One person carries a 15 kg pipe crawler by this piece, which must stand 300 N and fold about 170° from back to front over the crawler's electronics box. It turns on two 6 mm pins on the sides of the 90 mm wide box; each has a shoulder 4.4 mm off the wall and then 4.1 mm of free length, which also holds a wave washer that needs 0.5 to 0.9 mm. From the pins' axis the box reaches 22 mm up and 39 mm back, and a tether plug with a boot 35 mm across runs back from it, 1.5 mm above the axis, to 111 mm; a gloved hand must fit over that plug with the handle leaning back at 33° above level. It gets wet and dirty, and 30 are made a year.

A bail bent from one rod needs no welds and no tool of its own at this volume. I take 7.94 mm mild steel, powder coated against the wet.

The legs stand 102 mm apart and pass the box with 2 mm to spare on each side. A half circle joins them, and the grip's centre is 130 mm from the pins. With the handle leaning back at 33°, that leaves about 50 mm for the fingers over the plug's boot.

Taken as a simple beam across the legs, the bow sees at most 300 × 102 / 4 = 7,650 N mm. On a section modulus of 49 mm³ that is 156 MPa, against a yield of 235.

The ends are hammered to 3.2 mm, which leaves 0.9 mm on the pins for the wave washers. They are pierced 6.2 mm, and 4.7 mm of steel remains on each side of the hole. The powder coat is up to 0.1 mm thick. In the holes it could take all the play on the 6 mm pins, so they are plugged while it goes on, and greased at assembly. On the two faces of each end it still leaves the washers 0.7 mm.

CAD program (CadQuery, mm):

```python
"""Handle. A bail of round rod with its ends hammered flat. It turns about x, and its legs run along y."""

import cadquery as cq

RIGHT, LEFT = 1, -1
SIDES = (RIGHT, LEFT)
PX = (1, 0, 0)
PY = (0, 1, 0)
HANDLE_ROD = 7.94
HANDLE_R = 51
HANDLE_TAIL = 7
HANDLE_FLAT = 16
HANDLE_LEG = 79  # leaves about 50 for the fingers over the tether plug when the handle leans back at 33 degrees above level
HANDLE_T = 0.4 * HANDLE_ROD
HANDLE_EYE = 6.2

width, neck = 1.96 * HANDLE_ROD, HANDLE_FLAT - HANDLE_TAIL
root = neck + 1.2 * HANDLE_ROD

path = (
    cq.Workplane("XY")
    .moveTo(HANDLE_R, root)
    .lineTo(HANDLE_R, HANDLE_LEG)
    .threePointArc((0, HANDLE_LEG + HANDLE_R), (-HANDLE_R, HANDLE_LEG))
    .lineTo(-HANDLE_R, root)
)
handle = (
    cq.Workplane(cq.Plane((HANDLE_R, root, 0), PX, PY))
    .circle(HANDLE_ROD / 2)
    .sweep(path)
)
for s in SIDES:
    taper = (
        cq.Workplane(cq.Plane((s * HANDLE_R, neck, 0), PX, PY))
        .rect(HANDLE_T, width)
        .workplane(offset=root - neck)
        .circle(HANDLE_ROD / 2)
        .loft()
    )
    flat = (
        cq.Workplane("XY")
        .box(HANDLE_T, HANDLE_FLAT, width)
        .translate((s * HANDLE_R, neck - HANDLE_FLAT / 2, 0))
    )
    handle = handle.union(taper).union(flat)

eyes = cq.Workplane("YZ").circle(HANDLE_EYE / 2).extrude(2 * HANDLE_R, both=True)
handle = handle.cut(eyes)

result = handle
```
